Two guide posts and three contact pins stand in a row on the thin deck of an electroblotting unit. Design the piece under the deck that keeps them upright when they are knocked.

- Deck: acrylic, 2.5 mm thick. This piece may not show or stand up on its upper face.
- The row lies at y = 112.5 mm. x and y count from the middle of the unit's anode plate; the housing's centre is at y = 6 mm. M4 screws for the posts pass at x = ±75, the pins' 4 mm threaded tails at x = 0 and ±30. The pins must not lean.
- The tails end 19 mm below the deck's underside; washers, nuts and a cable lug take 8.6 mm of that. The washers are 9 mm across.
- Free space under the deck: y = 102 to 119.3, x = -87.8 to 87.8.
- Load: 50 N sideways, 44 mm above the deck, on any post or pin.
- Yearly need: 300. Temperature 5 to 50 °C.

A knock puts 50 N x 44 mm = 2.2 N·m into a deck only 2.5 mm thick. I back the deck with one acrylic bar, milled from sheet and cemented along its whole upper face, so that the two bend as one piece. Along the bar the thickness grows from 2.5 to 10.5 mm, which makes that strip (10.5 / 2.5)³ = 74 times as stiff. Acrylic matches the deck in cementing and in thermal growth.

The bar is 168 x 15 x 8 mm. Its width leaves 1 mm to the part in front and 1.3 mm to the wall behind. With 8 mm of thickness, 11 mm of each pin's tail remains for the 8.6 mm of washers, nuts and lug.

The pins' holes are 4.1 mm, only 0.1 mm over the tails, so the bar holds them upright. The post screws only clamp, so theirs are ordinary 4.3 mm clearance holes. The row sits 2 mm behind the bar's middle, and the 9 mm washers still bear fully. The corners have a 2 mm radius.

The model, in build123d:

```python
"""Backing rail. Cemented under the deck, it takes side loads on posts and pins."""

from build123d import *

ROW_Y, POST_XS, PIN_XS = 112.5, (-75, 75), (-30, 0, 30)
M4_HOLE = 4.3
RAIL_W, RAIL_L, RAIL_T, RAIL_R, RAIL_Y = 168, 15, 8, 2, 110.5
PIN_HOLE_D = 4.1

with BuildPart() as rail:
    with BuildSketch():
        with Locations((0, RAIL_Y)):
            RectangleRounded(RAIL_W, RAIL_L, RAIL_R)
    extrude(amount=-RAIL_T)
    for xs, d in ((POST_XS, M4_HOLE), (PIN_XS, PIN_HOLE_D)):
        with Locations([(x, ROW_Y) for x in xs]):
            Hole(d / 2)

result = rail.part
```
